We need 40 rear control panels a year for an indoor robot. The panel covers an opening of 140 x 220 mm in a plastic body and lies on a flat seat of about 180 x 260 mm. Six M4 inserts hold it, at ±78 mm across and at 0 and ±112 mm in height from the opening's centre.

It carries these units, all of which must pass the opening when it comes off:

- an emergency stop with a 40 mm head, to be found without looking and hit hard
- reset button, brake release button and main switch; these and the stop need 22.3 mm holes and have collars up to 34 mm
- a charging socket, 16.2 mm hole
- an 80 mm fan that draws air in, bore 76.4 mm, screws 71.5 mm apart, with a washable dust filter, 82 mm square and 4 mm thick, in front of the panel on the same screws
- a 52 mm loudspeaker, screws 42 mm apart

The fan and the speaker sit behind the panel and need guarded openings. The air is damp.

Every feature is a hole in a flat sheet, so the panel is laser-cut from 2 mm aluminium 5052 and powder coated. At 172 x 252 mm it overlaps the opening by 16 mm all round, enough for the screws.

The stop button sits on the centre line near the top, 76 mm above the middle. The nearest collar, the release button's, is 13.5 mm from its head and 29 mm lower, so a flat hand that strikes the stop does not press it too. Reset, charging socket and main switch share the row below.

Fan and speaker fill the bottom side by side, with 1 mm between them, and both stay inside the 140 mm opening.

Their grilles are cut into the sheet as slots 4 mm high at 8 mm pitch. That keeps even a fingertip off the fan's blades, which run about 3.5 mm behind the panel's face: for slots up to 4 mm ISO 13857 asks for 2 mm to the danger. Behind a slot of 4 to 6 mm it asks for 10 mm, so slots 4.5 mm high would fall 6.5 mm short. The filter covers the blades, but it comes off to be washed, and then the slots guard them alone. The fan's nine slots open about 2,160 mm2. Some 490 mm2 of that lies in front of its 35 mm hub, which leaves 1,670 of the 3,620 mm2 ring that its blades sweep, a little under half.

CAD program (CadQuery, mm):

```python
"""Service panel."""

import math
import cadquery as cq

SIDES = (1, -1)
CLEAR = {2: 2.4, 2.5: 2.9, 3: 3.4, 4: 4.5, 5: 5.5, 6: 6.6, 8: 9}  # clearance holes


def grid(x, y):
    """The corners of a rectangle about the origin."""
    return [(a * x / 2, b * y / 2) for a in SIDES for b in SIDES]


PANEL_W = 172
PANEL_H = 252
PANEL_T = 2
HATCH_R = 10
PANEL_SCREWS = [(x, z) for x in (-78, 78) for z in (-112, 0, 112)]
PANEL_UNITS = {"stop": (0, 76), "release": (-48, 76), "reset": (-44, 18), "main": (40, 18), "charge": (-4, 14), "fan": (-25, -62), "speaker": (42, -62)}
PANEL_HOLES = {"stop": 22.3, "release": 22.3, "reset": 22.3, "main": 22.3, "charge": 16.2}
SPEAKER_W, SPEAKER_SCREWS = 52, grid(42, 42)
FAN_P = 71.5  # pitch of the four screw holes
FAN_BORE = 76.4  # air duct's inner diameter


def panel_blank():
    return (
        cq.Workplane("XY")
        .rect(PANEL_W, PANEL_H)
        .extrude(PANEL_T)
        .edges("|Z")
        .fillet(HATCH_R)
        .faces(">Z")
        .workplane(origin=(0, 0, PANEL_T))
        .pushPoints(PANEL_SCREWS)
        .hole(CLEAR[4])
    )


panel = panel_blank()
for name, d in PANEL_HOLES.items():
    panel = panel.faces(">Z").workplane(origin=(*PANEL_UNITS[name], PANEL_T)).hole(d)

for name, screws, d, across, rows in (("fan", grid(FAN_P, FAN_P), 4, FAN_BORE, 9), ("speaker", SPEAKER_SCREWS, 3, SPEAKER_W - 8, 5)):
    origin = (*PANEL_UNITS[name], PANEL_T)
    panel = panel.faces(">Z").workplane(origin=origin).pushPoints(screws).hole(CLEAR[d])
    grille = cq.Workplane("XY", origin=origin)
    for y in [8 * (k - rows // 2) for k in range(rows)]:  # grille: slots up to 4 high keep fingertips off the fan
        grille = grille.pushPoints([(0, y)]).slot2D(round(math.sqrt(across**2 - 4 * y * y)) - 2, 4)
    panel = panel.cut(grille.extrude(-PANEL_T))

result = panel
```
